Our 46 kg indoor robot stands on four wheels, and the rear pair has to tilt so that all four stay on the floor. Please design the beam that carries this pair.

Datum is the middle of a fore-and-aft pivot pin, 10 mm across, held in two uprights 60.5 mm apart; x runs sideways. A wheel unit hangs below on each side. Its flat top lies 9.5 mm under the pin's axis, from x = 75 to 117, with M5 threads at x = 84 and 108, 21 mm ahead of the pin's middle and 21 mm behind it. The wheels' inner faces are at x = 124 and their middles at x = 147. Each wheel brings up to 250 N.

A deck lies 46.7 mm above the axis. At x = ±100, a 35 mm stack of standoff and rubber buffer with an M4 stud must stop the tilt after about 2 mm. We need 20 a year.

The deck height less the buffer stack and its 2 mm gap puts the beam's top 9.5 mm above the pin. The wheel units put its underside 9.5 mm below. That is a plain 19.05 mm flat bar of 6061, so it is sawn to length and drilled in a jig, with no milling.

It is 234 mm long, which leaves 7 mm to each wheel. The pin runs in two flanged bronze bushes, pressed into one 13 mm bore that is reamed in a single pass so that they line up. Bar 57.15 mm wide plus two 1.5 mm flanges fills 60.15 of the 60.5 mm between the uprights.

The bore leaves 3 mm of metal above and below, and this is the weakest section. 250 N at 147 mm gives 36.8 N m there, or 16 MPa, which is little for this alloy.

Eight 5.5 mm holes take the wheel units' screws from above. Two M4 threads on top take the buffer stacks.

The model, in build123d:

```python
"""Rocker."""

from build123d import *

SIDES = (1, -1)


def corners(x, y):
    return [(x, y), (-x, y), (-x, -y), (x, -y)]


def mirrored(points):
    return [(side * x, *rest) for x, *rest in points for side in SIDES]


def shifted(points, *places):
    return [(x + dx, y + dy) for dx, dy in places for x, y in points]


THREE_QUARTER_INCH = 19.05
LEAD_IN = 0.5
PITCH = {2.5: 0.45, 3: 0.5, 4: 0.7, 5: 0.8, 6: 1, 8: 1.25}  # ISO 261, coarse
CLEAR = {2.5: 2.9, 3: 3.4, 4: 4.5, 5: 5.5, 6: 6.6, 8: 9}  # ISO 273, medium
WHEEL_D = 120
WHEEL_WIDTH = 46
AXLES = {"front": (232, -130), "rear": (170, 148)}  # the wheel's outer face, and y
WHEEL_BLOCK = (56, 48, 42)
WHEEL_GAP = 7
WHEEL_BLOCK_FEET = corners(21, 12)
WHEEL_REACH = WHEEL_BLOCK[2] + WHEEL_GAP + WHEEL_WIDTH
ROCKER = (2 * (AXLES["rear"][0] - WHEEL_GAP - WHEEL_WIDTH), 57.15, THREE_QUARTER_INCH)
ROCKER_STOP_X = 100
ROCKER_BUSH = (13, 12, 16, 1.5)
X = Vector(1, 0, 0)
Y = Vector(0, 1, 0)
CUT = Mode.SUBTRACT
LOW = (Align.CENTER, Align.CENTER, Align.MIN)


def frame(origin, z, x=None):
    """A place at origin whose z and x point as given."""
    z = Vector(z)
    return Plane(origin, x_dir=x or (Y if abs(z.X) > 0.9 else X), z_dir=z).location


def rounds(d, z0, z1, at=((0, 0),), on=Location(), mode=Mode.ADD):
    """Round bosses, or holes, from z0 to z1 above the face "on"."""
    with Locations(*[on * Pos(x, y, min(z0, z1)) for x, y in at]):
        Cylinder(d / 2, abs(z1 - z0), align=LOW, mode=mode)


def holes(d, z0, z1, at=((0, 0),), on=Location()):
    rounds(d, z0, z1, at, on, CUT)


def tapped(d, depth, at=((0, 0),), on=Location()):
    """Blind tapped holes into the face "on", drilled three pitches deeper than the thread."""
    holes(d, 0, -depth, at, on)
    holes(d - PITCH[d], 0, -depth - 3 * PITCH[d], at, on)


def seat(d, depth, at=((0, 0),), on=Location()):
    """A bore with a lead-in, into the face "on"."""
    holes(d, 0, -depth, at, on)
    with Locations(*[on * Pos(x, y, -LEAD_IN) for x, y in at]):
        Cone(d / 2, d / 2 + LEAD_IN, LEAD_IN, align=LOW, mode=CUT)


def block(xs, ys, zs, mode=Mode.ADD, on=Location()):
    """A box between two values of x, of y and of z."""
    with Locations(on * Pos(*[sum(v) / 2 for v in (xs, ys, zs)])):
        Box(*[abs(v[1] - v[0]) for v in (xs, ys, zs)], mode=mode)


def span(width):
    return -width / 2, width / 2


def wheel_frame(axle, side):
    x, y = AXLES[axle]
    return frame((side * (x - WHEEL_REACH), y, WHEEL_D / 2), side * X, side * Y)


def unit_frame(axle, side):
    """A rear unit is turned over, so that its block hangs under the rocker."""
    return wheel_frame(axle, side) * Rot(0, 0, 180 * (axle == "rear"))


WHEEL_BLOCK_SOLE = frame((0, -WHEEL_BLOCK[1] / 2, WHEEL_BLOCK[2] / 2), -Y)


def block_screws(axle):
    return [tuple((unit_frame(axle, side) * WHEEL_BLOCK_SOLE * Pos(*p)).position)[:2] for side in SIDES for p in WHEEL_BLOCK_FEET]


length, width, thick = ROCKER
with BuildPart() as beam:
    block(span(length), span(width), span(thick))
    for side in SIDES:
        seat(ROCKER_BUSH[0], width / 2, on=frame((0, side * width / 2, 0), side * Y))
    holes(CLEAR[5], *span(thick), shifted(block_screws("rear"), (0, -AXLES["rear"][1])))
    tapped(4, 8, mirrored([(ROCKER_STOP_X, 0)]), Pos(0, 0, thick / 2))

result = beam.part
```
